- Job: one of the two driven links of a parallel gripper. It swings a finger in and out, and takes its motion from the opposite link.
- Datum: the pivot in the palm, with z = 0 in the palm's middle plane.
- Palm: polycarbonate walls with inner faces at z = ±15, outer faces at ±17.5 and 3.72 mm holes.
- Finger: its pivot is 32 mm from the datum. Its hubs are 24.7 mm wide over their ends and 7 mm across, and it turns on a separate 3.6 mm pin with a 4.6 mm head, which may not stand proud, and at the other end a 4.3 mm barb, which snaps out behind the link's second plate.
- Opposite link: acetal, pivot 39 mm away, with module 1 teeth, 20°, 4 mm wide. The two turn equally and oppositely.
- Travel: from 7° inward of straight ahead to 41° outward.
- Loads: 11 N on the teeth, 8 N at the finger, and a 1.3 N payload sideways, 64 mm from the datum.
- 20,000 a year; greased, indoors.

Equal and opposite turning on 39 mm centres calls for two gears of 39 teeth, module 1. The link swings only 48°, so a sector of eight teeth covers the travel with some over at both ends.

The payload also pulls sideways. The link is therefore two plates, 29.6 mm over their outsides, joined by a 2 mm web. Behind the palm pivot they also meet in a solid heel, up to 4.2 mm thick. That is twice the web, so the heel sets the cooling time and may sink; its round back touches nothing. The wide stance keeps the forces on the pivots low. The web stops 21 mm along, where the finger needs room to swing.

I mould it in acetal, which is springy, wears well and runs on the palm's polycarbonate. The teeth are the weak spot: they run on acetal too, which wears faster on itself than on an unlike plastic. I accept that for 11 N on greased teeth that turn only 48°. The palm pivots are pegs moulded on the plates, 3.6 mm across, which saves two loose pins. They are trapped when the palm closes.

The mould parts in the middle plane, and a slide forms the channel between the plates, which widens slightly toward its open side. At the finger's end, recesses 1.1 mm deep sink the pin's head in one plate and its barb in the other. The sector also has a 3 mm hole. In the opposite link it hollows the peg that drives the pair; this link has no such peg, so the hole does nothing here and can be left out of the mould.

The model, in FreeCAD:

```python
"""Right inner link."""

import math
import FreeCAD as App
import Part
from FreeCAD import Vector

WALL = 2
LOW_DRAFT = 0.5
LINK_ANGLE = 31
COARSE = 1
PALM_HALF_T = 17
LINK_L, LINK_R, LINK_HALF_T, LINK_PLATE, LINK_WEB_L, LINK_BULGE, PIVOT = 32, 4.6, 14.8, 2.2, 21, 2.4, 3.6
PIN_HEAD = 4.6
PIN_SINK = 1.1
SECTOR_TEETH, SECTOR_SPAN, SECTOR_HALF_T, CRANK_R, CRANK_ANGLE = 39, (-141, -73), 2, 15, -106
RACK_Z = 10.7


def sin(degrees):
    return math.sin(math.radians(degrees))


def cos(degrees):
    return math.cos(math.radians(degrees))


def tan(degrees):
    return math.tan(math.radians(degrees))


def polar(radius, angle, centre=(0, 0, 0)):
    return Vector(centre[0] + radius * cos(angle), centre[1] + radius * sin(angle), centre[2])


def polygon(corners):
    """A face through corners (x, y, z)."""
    points = [Vector(*c) for c in corners]
    return Part.Face(Part.makePolygon(points + points[:1]))


def hull(circles, z):
    """The outline at z that a belt takes round circles (x, y, radius), given anticlockwise."""
    pairs = list(zip(circles, circles[1:] + circles[:1]))
    normals = [math.degrees(math.atan2(b[1] - a[1], b[0] - a[0]) - math.acos((a[2] - b[2]) / math.dist(a[:2], b[:2]))) for a, b in pairs]
    edges = []
    for k, (a, b) in enumerate(pairs):
        turn = (normals[k] - normals[k - 1]) % 360
        at_a, at_b = (a[0], a[1], z), (b[0], b[1], z)
        edges.append(Part.Arc(*[polar(a[2], normals[k - 1] + turn * part, at_a) for part in (0, 0.5, 1)]).toShape())
        edges.append(Part.LineSegment(polar(a[2], normals[k], at_a), polar(b[2], normals[k], at_b)).toShape())
    return Part.Wire(edges)


def spigot(d, z0, z1, lead):
    """A journal, d across at its root z0, with a lead-in at its tip z1."""
    way = math.copysign(1, z1 - z0)
    length = abs(z1 - z0) - lead
    axis = Vector(0, 0, way)
    journal = Part.makeCylinder(d / 2, length, Vector(0, 0, z0), axis)
    tip = Part.makeCone(d / 2, d / 2 - lead, lead, Vector(0, 0, z0 + way * length), axis)
    return journal.fuse(tip)


def tooth_half_angle(module, teeth, shift, radius, backlash=0.08):
    """Half a tooth's angle at a radius; each gear is thinned by backlash x module."""
    base = module * teeth / 2 * cos(20)
    involute = lambda a: math.tan(a) - a
    pitch = (math.pi / 2 + 2 * shift * tan(20) - backlash) / teeth
    return math.degrees(pitch + involute(math.radians(20)) - involute(math.acos(min(base / radius, 1))))


def gear(module, teeth, shift, first, count):
    """A sector of count gear teeth with fully rounded roots and its first tooth at the angle first."""
    pitch = module * teeth / 2
    root, tip = pitch + (shift - 1.25) * module, pitch + (shift + 1) * module
    start = max(root + 0.6 * module, pitch * cos(20))
    flank = [(r, tooth_half_angle(module, teeth, shift, r)) for r in (start, (start + tip) / 2, tip)]
    foot, step = flank[0][1], 360 / teeth
    edges = [Part.LineSegment(Vector(0, 0, 0), polar(start, first - foot)).toShape()]
    for k in range(count):
        mid = first + k * step
        edges.append(Part.Arc(*[polar(r, mid - a) for r, a in flank]).toShape())
        edges.append(Part.LineSegment(polar(tip, mid - flank[-1][1]), polar(tip, mid + flank[-1][1])).toShape())
        edges.append(Part.Arc(*[polar(r, mid + a) for r, a in reversed(flank)]).toShape())
        if k + 1 != count:
            edges.append(Part.Arc(polar(start, mid + foot), polar(root, mid + step / 2), polar(start, mid + step - foot)).toShape())
    edges.append(Part.LineSegment(polar(start, first + (count - 1) * step + foot), Vector(0, 0, 0)).toShape())
    return Part.Face(Part.Wire(edges))


def link_channel(side, bulge):
    """The room between a link's plates, open toward side x y; the finger swings in its far end."""
    web = lambda x: -side * (LINK_R + bulge * (1 - x / LINK_L) - WALL)
    half = LINK_HALF_T - LINK_PLATE
    plan = polygon([(x, y, -20) for x, y in [
        (-1.5, web(-1.5)), (LINK_WEB_L, web(LINK_WEB_L)), (LINK_WEB_L + 0.1, -side * 8),
        (45, -side * 8), (45.5, side * 30), (-2.2, side * 30)]])
    taper = polygon([(-10, y, z) for y, z in [
        (-side * 10, -half + 0.09), (side * 30, -half - 0.27), (side * 30, half + 0.27), (-side * 10, half - 0.09)]])
    return plan.extrude(Vector(0, 0, 40)).common(taper.extrude(Vector(60, 0, 0)))


def link_blank(side, bulge):
    """Two plates and a web, with pegs at the palm's end; the web lies toward -side x y."""
    plan = [(0, -side * bulge / 2, LINK_R + bulge / 2), (LINK_L, 0, LINK_R)]
    narrowed = [(x, y, r - LINK_HALF_T * tan(LOW_DRAFT)) for x, y, r in plan]
    halves = [Part.makeLoft([hull(plan, 0), hull(narrowed, way * LINK_HALF_T)], True, True) for way in (-1, 1)]
    link = halves[0].fuse(halves[1]).cut(link_channel(side, bulge))
    for way in (-1, 1):
        link = link.fuse(spigot(PIVOT, way * LINK_HALF_T, way * (PALM_HALF_T + 0.5), lead=0.3))
    for way in (-1, 1):
        link = link.cut(Part.makeCylinder((PIN_HEAD + 0.15) / 2, PIN_SINK, Vector(LINK_L, 0, way * LINK_HALF_T), Vector(0, 0, -way)))
    link = link.cut(Part.makeCylinder((PIVOT + 0.04) / 2, 2 * LINK_HALF_T, Vector(LINK_L, 0, -LINK_HALF_T)))
    return link.removeSplitter()


side = 1

step = 360 / SECTOR_TEETH
first = -90 - LINK_ANGLE - round((-90 - LINK_ANGLE - SECTOR_SPAN[0]) / step) * step + side * step / 4
count = round((SECTOR_SPAN[1] - SECTOR_SPAN[0]) / step) + 1
sector = gear(COARSE, SECTOR_TEETH, 0, first, count)
sector.translate(Vector(0, 0, -SECTOR_HALF_T))
crank = polar(CRANK_R, side * CRANK_ANGLE, (0, 0, -SECTOR_HALF_T))

link = sector.extrude(Vector(0, 0, 2 * SECTOR_HALF_T))
link = link.cut(link_channel(side, LINK_BULGE))
link = link.fuse(link_blank(side, LINK_BULGE)).removeSplitter()
depth = RACK_Z - 2.5 + SECTOR_HALF_T
link = link.cut(Part.makeCone(1.5, 1.5 - depth * tan(LOW_DRAFT), depth, crank))

result = link
Part.show(result)
```
